Floor of a 55 kg benchtop soldering robot that carries up to 5 kg on its table; 300 a year. Datum: top face, x from centre, y rearward from the columns' front; mm.
- Columns stand outside x ±262.
- Feet, M8 studs 9 long: ±225; −470, 60.
- Side walls, x ±254.5: 6 mm dowels y −425, 10; M5 from below y −495, −350, −200, −20, 65.
- Axis beam: dowels −35.7; −265, 65. M5 from below ±35.7; −295, −130, 35. Its lid (±41; −426.5 to −325) drops out downwards.
- Front panel, M4 from below: ±60, ±170; −506. Rear panel, M4 into the edge at y 105: ±65, ±190.
- Electrics, M4: 116, 228; 30, −12, −54, −96. 136, 208; −142. 172; −402.5, −177.5. −185; −294.5, −185.5. −220, −150; −340. ±80; −355, −15. 225; 82.
- Circuit board, M3: −230, −130; −145, −65, 15.
- Air from two 57 mm fan openings leaves near the front.

Everything stands on this plate, and its dowels decide whether walls and beam are square. It is 10 mm 6061, laser-cut to 523 × 625 mm, then drilled, tapped and reamed in a jig, because a laser edge is too rough for a dowel. The columns are bolted to the walls' outer faces and reach down past the plate's side edges. If those edges were flush with the walls, at 524 mm, a laser edge only 0.2 mm proud would hold the columns off the walls and tilt them, so the plate stops 0.5 mm short of the columns on each side.

The 10 mm thickness takes the whole 9 mm foot stud. It also leaves 3 mm of metal above and below the M4 threads in the rear edge. Aluminium keeps it under 9 kg; steel would weigh nearly three times as much.

The six dowel holes are 5.98 mm, so the dowels stay in the plate when a wall comes off. An 85 × 104 mm opening clears the beam's lid by at least 1 mm all round.

Fourteen slots of 50 × 10 mm near the front edge give about 6,700 mm² for the air, more than the 5,100 mm² of the two fan openings. Units on top screw into tapped through holes, so no nuts are needed underneath.

The model, in FreeCAD:

```python
"""Base plate. Here z counts up from the bench, so the top face, the brief's datum, is z = 30."""

import FreeCAD as App
import Part
from FreeCAD import Vector

FRONT = Vector(0, -1, 0)
UP = Vector(0, 0, 1)
DOWN = Vector(0, 0, -1)
SIDES = (-1, 1)
PRESS = 0.02
HALF = 262  # half the opening between the columns
EDGE_GAP = 0.5  # keeps the laser-cut side edges off the columns, which bear on the walls
COLUMN_D = 105
FOOT_H, PLATE_T = 20, 10
PLATE_TOP = FOOT_H + PLATE_T
BASE_FRONT = -520
WALL_T = 15
SHEET = 1.5
WALL_MID = HALF - WALL_T / 2
FEET = [Vector(s * 225, y, FOOT_H) for s in SIDES for y in (-470, 60)]
WALL_DOWELS = [Vector(s * WALL_MID, y, FOOT_H) for s in SIDES for y in (-425, 10)]
BEAM_HALF = 42
PORT_Y = 35.7
BED_DOWELS = [Vector(x, PORT_Y, -PLATE_T) for x in (-100, 230)]
NOTCH_X = -162
Y_MID = -165


def place(x, y, z, angle=0):
    return App.Placement(Vector(x, y, z), App.Rotation(UP, angle))


Y_MODULE = place(0, Y_MID, PLATE_TOP, 90)
BOARD_W = 110
BOARD_D = 170
BOARD = place(-180, -65, PLATE_TOP)
BOARD_HOLES = [Vector(s * (BOARD_W / 2 - 5), y, 0) for s in SIDES for y in (-BOARD_D / 2 + 5, 0, BOARD_D / 2 - 5)]
DRIVERS = [place(172, 30 - 42 * k, PLATE_TOP) for k in range(4)]  # X, Y, Z, R
DUCTS = [place(s * 80, -185, PLATE_TOP, 90) for s in SIDES]
MOTOR_SUPPLY, LOGIC_SUPPLY = place(172, -290, PLATE_TOP, 90), place(-185, -240, PLATE_TOP, 90)
RELAY, VALVE = place(172, -142, PLATE_TOP), place(-185, -340, PLATE_TOP)
EARTH_AT = Vector(225, 82, PLATE_TOP)
REAR_Y = COLUMN_D + SHEET
PITCH = {4: 0.7}
CLEAR = {4: 4.5, 5: 5.5}


def moved(placement, points):
    return [placement.multVec(p) for p in points]


def ears(length):
    """The two screws of a unit that stands on the base plate."""
    return [Vector(s * (length / 2 + 5), 0, 0) for s in SIDES]


WALL_SCREWS = [Vector(s * WALL_MID, y, FOOT_H) for s in SIDES for y in (-495, -350, -200, -20, 65)]
FRONT_SCREWS = [Vector(x, BASE_FRONT + 14, FOOT_H) for x in (-170, -60, 60, 170)]
REAR_SCREWS = [Vector(x, REAR_Y, FOOT_H + PLATE_T / 2) for x in (-190, -65, 65, 190)]
REAR_SCREW_L = 8
BED_SCREWS = [Vector(x, s * PORT_Y, -PLATE_T) for x in (-130, 35, 200) for s in SIDES]
FRAME_DOWELS = WALL_DOWELS + moved(Y_MODULE, BED_DOWELS)  # they set Y square to X
DRIVER_L, MOTOR_SUPPLY_L, LOGIC_SUPPLY_L, RELAY_L, VALVE_L, DUCT_L = 102, 215, 99, 62, 60, 420
UNITS = [(DRIVER_L, p) for p in DRIVERS] + [
    (MOTOR_SUPPLY_L, MOTOR_SUPPLY),
    (LOGIC_SUPPLY_L, LOGIC_SUPPLY),
    (RELAY_L, RELAY),
    (VALVE_L, VALVE),
]
UNIT_SCREWS = [p for size, unit in UNITS for p in moved(unit, ears(size))]
DUCT_SCREWS = [p for duct in DUCTS for p in moved(duct, ears(DUCT_L - 90))]


def block(x, y, z, r):
    """A rectangle with corners of radius r, extruded along z; x, y and z are (from, to)."""
    box = Part.makeBox(x[1] - x[0], y[1] - y[0], z[1] - z[0], Vector(x[0], y[0], z[0]))
    upright = [e for e in box.Edges if abs(e.Vertexes[0].Z - e.Vertexes[1].Z) > 1]
    return box.makeFillet(r, upright)


def about(half, middle=0):
    return middle - half, middle + half


def holes(points, way, d, depth):
    return [Part.makeCylinder(d / 2, depth, p, way) for p in points]


def slot(p, length, width, depth):
    """A round-ended slot, long in y, that goes up from its middle p."""
    r = width / 2
    h = length / 2 - r
    outline = [
        Part.LineSegment(p + Vector(r, -h, 0), p + Vector(r, h, 0)),
        Part.Arc(p + Vector(r, h, 0), p + Vector(0, h + r, 0), p + Vector(-r, h, 0)),
        Part.LineSegment(p + Vector(-r, h, 0), p + Vector(-r, -h, 0)),
        Part.Arc(p + Vector(-r, -h, 0), p + Vector(0, -h - r, 0), p + Vector(r, -h, 0)),
    ]
    wire = Part.Wire([c.toShape() for c in outline])
    return Part.Face(wire).extrude(UP * depth)


plate = block(about(HALF - EDGE_GAP), (BASE_FRONT, COLUMN_D), (FOOT_H, PLATE_TOP), 2)

cuts = [slot(Vector(s * (70 + 20 * k), -462, FOOT_H), 50, 10, PLATE_T) for s in SIDES for k in range(7)]  # the fans' air leaves here
cuts.append(block(about(BEAM_HALF + 0.5), (Y_MID - HALF - 0.5, Y_MID + NOTCH_X + 3.5), (FOOT_H, PLATE_TOP), 2))  # the beam's lid drops out here, and then the motor behind it
cuts += holes(FEET, UP, 8, PLATE_T)
cuts += holes(FRAME_DOWELS, UP, 6 - PRESS, PLATE_T)
cuts += holes(WALL_SCREWS, UP, CLEAR[5], PLATE_T)
cuts += holes(FRONT_SCREWS, UP, CLEAR[4], PLATE_T)
cuts += holes(moved(Y_MODULE, BED_SCREWS), UP, CLEAR[5], PLATE_T)
cuts += holes(UNIT_SCREWS + DUCT_SCREWS + [EARTH_AT], DOWN, 4, PLATE_T)
cuts += holes(moved(BOARD, BOARD_HOLES), DOWN, 3, PLATE_T)
cuts += holes(REAR_SCREWS, FRONT, 4, REAR_SCREW_L + 3 * PITCH[4])  # three pitches deeper than the screws reach

result = plate.cut(cuts)
Part.show(result)
```
